Please design the frame that holds down the foam seal at the fan outlet of an air shower. It lies on the floor of the air chamber above the fan.

Datum: centre of the outlet, top of the floor. The outlet is 130 mm long and 100 mm wide and must stay fully open. The floor's opening round it is 156 x 126 mm. Through this comes a foam ring, 154 x 124 mm outside and 18 mm thick, which your part must press to 13 mm, level with the floor's top. The foam pushes back all round.

The floor has four M5 nuts, at ±91 mm along the outlet and ±40 mm across it. Beads of sealant along the chamber's walls leave 66.6 mm free on either side of the centre, measured across.

The frame is fitted and removed from above, through a 570 mm square filter opening, whenever the fan comes out. The air is dusty and at room temperature. Quantity: 300 a year.

The foam has to end level with the floor's top, so a flat frame screwed down on the floor sets the squeeze by itself. Nothing needs adjusting through the filter opening.

It is 202 x 132 mm with a 130 x 100 mm bore, laser cut from galvanised steel. Across the outlet there is no room for screws: 132 mm nearly fills the space between the sealant beads and laps the floor by only 3 mm a side. The ends therefore run out 36 mm beyond the bore and take all four screws.

That leaves each long side as a bar 16 mm wide, pushed up by the foam and held only at screws 182 mm apart. For this reason the sheet is 3 mm thick. It is 3.4 times as stiff as 2 mm, since (3/2)³ = 3.4, and keeps the foam pressed in the middle too.

The holes are 6 mm for M5, so that the screws start easily at arm's length.

CAD program (FreeCAD, mm):

```python
"""Outlet collar. Screwed to the plenum's floor from above once the fan stands; it presses the seal, through the floor's opening, on to the fan's flange."""

import FreeCAD as App
import Part
from FreeCAD import Vector

T_BAR = 3
WIDE = {4.2: 5, 5: 6, 6: 7, 10: 12}  # wide clearance holes, by thread
CUT_CORNER = 5  # radius of the blank's outer corners; the bore's corners are square
SCROLL = 100
OUTLET = (130, 260)
COLLAR, COLLAR_HOLES = (202, 132), [(x, y) for x in (-91, 91) for y in (-40, 40)]
OUTLET_SIZE = (OUTLET[1] - OUTLET[0], SCROLL)


def plate(length, width, thickness):
    return Part.makeBox(length, width, thickness, Vector(-length / 2, -width / 2, 0))


def outlet_frame(length, width, thickness):
    blank = plate(length, width, thickness)
    corners = [e for e in blank.Edges if e.BoundBox.ZLength > thickness / 2]
    blank = blank.makeFillet(CUT_CORNER, corners)
    return blank.cut(plate(*OUTLET_SIZE, thickness))


part = outlet_frame(*COLLAR, T_BAR)
for x, y in COLLAR_HOLES:
    part = part.cut(Part.makeCylinder(WIDE[5] / 2, T_BAR + 2, Vector(x, y, -1)))

result = part
Part.show(result)
```
